When someone lowers the hood onto our floor robot, its thin rim has to find the rim of the lower shell and stay flush with it. Design a small guide for that. Seven go round the inside of the seam, so 1,400 a year.

Measure from the lower shell's rim. Its wall is 3 mm ABS and leans out by 2 degrees toward the top. The hood's wall is also 3 mm ABS, ends 0.8 mm above the rim, and stands 0.7 mm further out. The hood may arrive up to 6 mm out of line. Once it's down, a hand leaning on the seam pushes with about 50 N at one guide.

Nothing may show outside, and the shell's face must not be drilled.

No hole may show, so the guide is taped inside the lower shell with acrylic tape, which also lets the ABS grow on the metal.

It is a strip of 2 mm 5052 sheet, 50 mm wide, laser-cut and bent once. The lower 26 mm lie on the shell. The strip goes on straight for 4 mm above the rim, and there the hood's inner face stands about 0.7 mm off it: close enough to look flush, loose enough to drop on.

Above that, 22 mm are bent inward by 20 degrees. The shell's lean takes back 2 of them, so the tip stands 22 × sin 18° = 6.8 mm further in, and a rim that arrives 6 mm off still lands on the slope and slides into place.

A push of 50 N acts 17 mm above the middle of the tape. On 50 × 26 mm that makes 0.15 MPa of peel plus 0.04 MPa, or 0.19 MPa at the upper edge, which I take the tape to stand for a short push.

CAD program (CadQuery, mm):

```python
"""Seam tab. Taped inside the lower shell; its slanted end leads the hood's rim into line.

The origin lies on the taped face at the bend, 4 mm above the shell's rim; y points up along the shell, z outward.
"""

import math
import cadquery as cq

TAB_W = 50
TAB_H = 30
TAB_LEAD, TAB_SLANT = 22, 20
SHEET = 2


def sin(angle):
    return math.sin(math.radians(angle))


def cos(angle):
    return math.cos(math.radians(angle))


middle = -SHEET / 2
bend = SHEET / 2 * math.tan(math.radians(TAB_SLANT / 2))
end_y, end_z = TAB_LEAD * cos(TAB_SLANT), middle - TAB_LEAD * sin(TAB_SLANT)
half_y, half_z = SHEET / 2 * sin(TAB_SLANT), SHEET / 2 * cos(TAB_SLANT)

tab = (
    cq.Workplane("YZ")
    .polyline([
        (-TAB_H, 0),
        (bend, 0),
        (end_y + half_y, end_z + half_z),
        (end_y - half_y, end_z - half_z),
        (-bend, -SHEET),
        (-TAB_H, -SHEET),
    ])
    .close()
    .extrude(TAB_W / 2, both=True)
)
# The middle of the sheet bends at 1.5 times its thickness
tab = (
    tab.edges("|X")
    .edges(cq.selectors.NearestToPointSelector((0, bend, 0)))
    .fillet(2 * SHEET)
)
tab = (
    tab.edges("|X")
    .edges(cq.selectors.NearestToPointSelector((0, -bend, -SHEET)))
    .fillet(SHEET)
)

result = tab
```
